- Fills the gap between a console's aluminium neck and the steel cheek it is bolted to, so that the bolts don't pull the welded frames out of shape.
- Gap: nominally 0.91 mm, varying with the welds.
- Datum: the axis of a 10 mm pin that crosses the gap and already carries the console.
- Bolts: four M10, at 4 and 60 mm ahead of the pin, and 52 and 122 mm above it.
- Overlap of neck and cheek: from 76 mm ahead of the pin to 12 mm behind it, up to 138 mm above.
- The part goes in from above, before the bolts.
- Load: about 15 kN of clamping per bolt; the joint passes 134 N m by friction.
- 40 a year.

The joint holds by friction, so the shim should back the whole overlap above the pin and not just the bolts. It measures 88 x 133 mm.

Its straight lower edge drops onto the pin, 5 mm above the pin's axis. That sets its height there without any measuring. Its middle lies 32 mm ahead of the pin, so it tips forward until the fitter levels it and lines it up with a drift through the bolt holes. They are 12 mm for M10, which leaves 1 mm all round for the frames' tolerances. At least 10 mm of steel remains between holes and edges.

Four bolts at 15 kN, with a friction of 0.15 and a mean radius of 45 mm, hold about 400 N m against the 134 N m.

It is laser-cut from 0.91 mm S235 and zinc-plated. Where the gap differs, the same outline is cut from another sheet, and the fitter picks the one that fits. All corners are rounded, for handling.

The part in build123d (millimetres):

```python
"""Neck shim. Drops in between neck and cheek, onto the upper pin; the fitter picks its thickness.
x runs along the vehicle, with ahead negative, and y is the height above the floor; the upper pin's axis, the brief's datum, is at (-324, 240)."""

from build123d import *

def rounded(*corners):
    """A polygon whose corners (x, y) or (x, y, radius) are rounded."""
    with BuildSketch(mode=Mode.PRIVATE) as shape:
        Polygon(*[c[:2] for c in corners], align=None)
        for c in corners:
            if len(c) > 2:
                fillet(shape.vertices().sort_by_distance((*c[:2], 0))[0], c[2])
    face = shape.face()
    return face if face.normal_at().Z > 0 else -face


CHEEK_FRONT = -400
CHEEK_TOP = 378
NECK_BOLTS = [(y, z) for y in (-384, -328) for z in (292, 362)]
NECK_BOTTOM, NECK_REAR, NECK_PIN_D, T_SHIM = 210, -312, 10, 0.91
NECK_PINS = [(-368, NECK_BOTTOM - NECK_PIN_D / 2), (-324, 240)]  # the console hangs on these until it is bolted


def holes(d, places):
    """Round holes in the sketch being drawn."""
    return [Pos(*at) * Face(Wire.make_circle(d / 2)) for at in places]


low = NECK_PINS[1][1] + NECK_PIN_D / 2
with BuildPart() as shim:
    with BuildSketch():
        add(rounded((CHEEK_FRONT, low, 8), (NECK_REAR, low, 4), (NECK_REAR, CHEEK_TOP, 8), (CHEEK_FRONT, CHEEK_TOP, 8)))
        add(holes(12, NECK_BOLTS), mode=Mode.SUBTRACT)
    extrude(amount=T_SHIM)

result = shim.part
```
